We need the tread for a warehouse robot's drive wheel, 200 mm in rolling diameter.

The aluminium hub is finished. Its rim is 184 mm in diameter and 65 wide. Round the middle runs a rib 1.5 mm high and 20 mm wide, with 45° flanks. Twelve blind holes, 8 mm across and 5 mm deep at full width, are drilled into the rib at even spacing; the drill's 118° point goes 2.4 mm deeper. The rim is bare metal.

Each wheel carries 3 kN and drives with 57 N m, 120 N m at the peak, at up to 150 rpm. The robot often turns on the spot, so the tread is scrubbed sideways. Floors are smooth concrete, 5 to 40 °C, and must not be marked. The tread must not creep round the hub even if glue or bond fails. Make 300 a year.

Creep is the main risk, so the tyre is moulded straight onto the hub and fills its holes. Twelve pegs, 8 mm across, then carry the torque by shape. At 120 N m the force at the rib is about 1,280 N, or 107 N a peg: 2.1 MPa in shear with no bond at all. The rib, wrapped on both flanks, holds the tyre against sideways scrub.

The material is TPU, a tough, wear-resistant elastomer that can be injected round an insert. That it leaves no marks on the floor is to be tested. The tread is 7 to 7.6 mm thick beside the rib and 6.2 to 6.5 mm over it, thin enough to stay firm under 3 kN.

The outside is crowned: 200 mm at the middle and 198 mm at the edges. The wheel then turns on the spot about a narrower contact. The same slope is the draft, with the mould parting at the crown. Edges are rounded to 3 mm so that they don't tear on floor joints.

The model, in FreeCAD:

```python
"""Tyre. Polyurethane, moulded onto the hub's rim, which is masked from the paint; its pegs key it there, and the crown is its draft."""

import math
import FreeCAD as App
import Part
from FreeCAD import Vector

JIG_DRILL_POINT = 118
WHEEL_D = 200
WHEEL_W = 65
TREAD = 8
HUB_D = WHEEL_D - 2 * TREAD
HUB_RIB, HUB_KEY, HUB_KEYS = (1.5, 20), (8, 5), 12  # a rib holds the tyre sideways; blind holes in the rib, which it fills, carry the torque


def ring(pcd, count, start=0):
    """Points on a pitch circle."""
    turns = [math.radians(start + 360 * k / count) for k in range(count)]
    return [(pcd / 2 * math.cos(a), pcd / 2 * math.sin(a)) for a in turns]


def turn(section):
    """Revolves a half section of (radius, z) corners about z."""
    points = [Vector(r, 0, z) for r, z in section]
    face = Part.Face(Part.makePolygon(points + points[:1]))
    return face.revolve(Vector(0, 0, 0), Vector(0, 0, 1), 360)


def upright(x, y, z, angle):
    """The placement on a wall through that point, looking outward at that angle from +x."""
    return App.Placement(Vector(x, y, z), App.Rotation(Vector(0, 0, 1), angle + 90) * App.Rotation(Vector(1, 0, 0), 90))


RIB_FROM, RIB_TO = (WHEEL_W - HUB_RIB[1]) / 2, (WHEEL_W + HUB_RIB[1]) / 2
HUB_RIM = [(HUB_D / 2, 0), (HUB_D / 2, RIB_FROM - HUB_RIB[0]), (HUB_D / 2 + HUB_RIB[0], RIB_FROM), (HUB_D / 2 + HUB_RIB[0], RIB_TO), (HUB_D / 2, RIB_TO + HUB_RIB[0]), (HUB_D / 2, WHEEL_W)]


def hub_keys():
    """The floors of the blind holes in the hub's rib, looking outward."""
    floor = HUB_D / 2 + HUB_RIB[0] - HUB_KEY[1]
    return [upright(x, y, WHEEL_W / 2, 360 * k / HUB_KEYS) for k, (x, y) in enumerate(ring(2 * floor, HUB_KEYS))]


def peg():
    """What the drill takes out for one of them, and the tyre fills."""
    r, top = HUB_KEY[0] / 2, HUB_KEY[1] + 1
    return turn([(0, -r / math.tan(math.radians(JIG_DRILL_POINT / 2))), (r, 0), (r, top), (0, top)])


crown = WHEEL_D / 2
tyre = turn([(crown - 1, 0), (crown, WHEEL_W / 2), (crown - 1, WHEEL_W), *HUB_RIM[::-1]])
shoulders = [e for e in tyre.Edges if isinstance(e.Curve, Part.Circle) and abs(e.Curve.Radius - (crown - 1)) < 1e-4]
tyre = tyre.makeFillet(3, shoulders)
plug = peg()
tyre = tyre.multiFuse([plug.transformed(key.toMatrix()) for key in hub_keys()])

result = tyre
Part.show(result)
```
